A lidar stands on top of a patrol robot and needs a foot that holds it true and keeps rain out of the body. Heights are from the top plate, which has three M5 screw holes on an 80 mm circle, one of them straight ahead, and a 56 mm opening for the lead. A plastic crown with a 102 mm hole lies above the plate, its outer surface at 26 mm. On it rests a foam ring, 100 inside, 140 outside and 4 thick, to be squeezed by about 30%. The lidar is a cylinder 103 mm across whose foot must sit at 40 mm. It has a central 1/4-20 thread, two 4 mm dowel holes 88.9 mm apart on a line across the robot, and a lead 19 mm behind its centre. Everything above 58 mm must stay open to its beams. Someone may push the lidar with 200 N, 100 mm above the plate. Each year needs 50.

The lidar's aim depends on this foot, so its seats are cut from one solid bar of 6061 rather than joined from sheet. Nearly all of it is round, and turning in two set-ups suits 50 a year.

A 100 mm stem passes the crown with 1 mm to spare all round and stands on the plate, so the plastic carries only the foam's pressure. At 28.8 mm a 142 mm flange presses the foam ring from 4 to 2.8 mm.

The 103.5 mm cup holds the lidar, with its floor at 40 mm. A groove of 107 mm takes an O-ring with a 2.5 mm cord, squeezed by a fifth. The floor is 8 mm thick, for the central screw and two dowels, with a 14 mm port for the lead.

A 60 mm well below admits the screw and leaves a 20 mm wall for the M5 threads. The push puts at most 20 N m / 0.06 m = 330 N on one of them.

CAD program (build123d, mm):

```python
"""Pedestal. It is built up from the top plate, with y ahead; SKIN, LIDAR_Z and TOP_Z give heights above the floor."""

import math
from build123d import *

SIDES = (1, -1)  # right, left
CLEAR = {3: 3.4, 4: 4.5, 5: 5.5, 6: 6.6, 8: 9, 10: 11}  # clearance holes
SKIN = [  # height, half width, rear, front, sag of the sides, sag of the ends, corner blend
    (160, 338, -579, 579, 12, 42, 75),
    (300, 335, -571, 572, 13, 42, 76),
    (440, 329, -556, 561, 15, 41, 78),
    (520, 321, -538, 547, 17, 40, 80),
    (580, 311, -503, 517, 19, 39, 82),
    (628, 297, -449, 467, 22, 38, 82),
    (675, 280, -388, 406, 24, 35, 78),
    (718, 267, -351, 365, 26, 32, 72),
    (760, 259, -332, 344, 27, 30, 66),
    (800, 255, -321, 334, 27, 29, 62),
    (875, 248, -303, 325, 26, 27, 60),
    (950, 241, -285, 316, 25, 26, 60),
    (1020, 233, -261, 305, 24, 25, 60),
    (1072, 223, -232, 291, 22, 23, 60),
    (1108, 205, -192, 269, 20, 20, 60),
    (1131, 173, -132, 236, 16, 16, 55),
    (1143, 120, -52, 190, 11, 11, 44),
    (1147, 45, 35, 125, 4, 4, 20),
]
LIDAR_Z = 1161
LIDAR_D = 103
LIDAR_DOWELS = [(s * 88.9 / 2, 0) for s in SIDES]
DOWEL_D = 4
DOWEL_DEEP = 6
TOP_Z = 1121


def circle(d, count, start=0):
    return [(d / 2 * math.cos(a), d / 2 * math.sin(a)) for a in (math.radians(start + 360 * k / count) for k in range(count))]


def rod(d, z0, z1, x=0, y=0):
    return Solid.make_cylinder(d / 2, z1 - z0, Plane((x, y, z0)))


def half_section(outside, inside=None):
    """What a turned piece is revolved from: diameters and heights, both lists rising."""
    inside = inside or [(0, outside[0][1]), (0, outside[-1][1])]
    return Face(Wire.make_polygon([(d / 2, 0, z) for d, z in outside + inside[::-1]]))


PEDESTAL_HOLES, LIDAR_PORT = circle(80, 3, 90), (0, -19)
GASKET_T = 4
CROWN_TOP = SKIN[-1][0] - TOP_Z + 0.7 * GASKET_T  # underside of the pedestal's flare, above the top plate; it squeezes the foam gasket by 30%
PEDESTAL_OUT = [(99, 0), (100, 0.5), (100, CROWN_TOP), (142, CROWN_TOP), (142, CROWN_TOP + 1), (133, CROWN_TOP + 3), (127, CROWN_TOP + 7), (124, CROWN_TOP + 13), (124, 57), (122, 58)]
PEDESTAL_CUP = [(LIDAR_D + 0.5, LIDAR_Z - TOP_Z), (LIDAR_D + 0.5, 56), (LIDAR_D + 2, 58)]
CORD_Z = 51
CORD_GROOVE = (LIDAR_D + 4, 3.3)
PEDESTAL_WELL = [(61, 0), (60, 0.5), (60, 32)]

with BuildPart() as part:
    revolve(half_section(PEDESTAL_OUT, PEDESTAL_WELL + [(CLEAR[6], PEDESTAL_WELL[-1][1]), (CLEAR[6], PEDESTAL_CUP[0][1])] + PEDESTAL_CUP), Axis.Z)
    add([rod(5, 0, 12, x, y) for x, y in PEDESTAL_HOLES] + [rod(14, 20, 50, *LIDAR_PORT)], mode=Mode.SUBTRACT)
    add([rod(DOWEL_D, PEDESTAL_CUP[0][1] - DOWEL_DEEP, PEDESTAL_CUP[0][1], x, y) for x, y in LIDAR_DOWELS], mode=Mode.SUBTRACT)
    add(rod(CORD_GROOVE[0], CORD_Z - CORD_GROOVE[1] / 2, CORD_Z + CORD_GROOVE[1] / 2), mode=Mode.SUBTRACT)

result = part.part
```
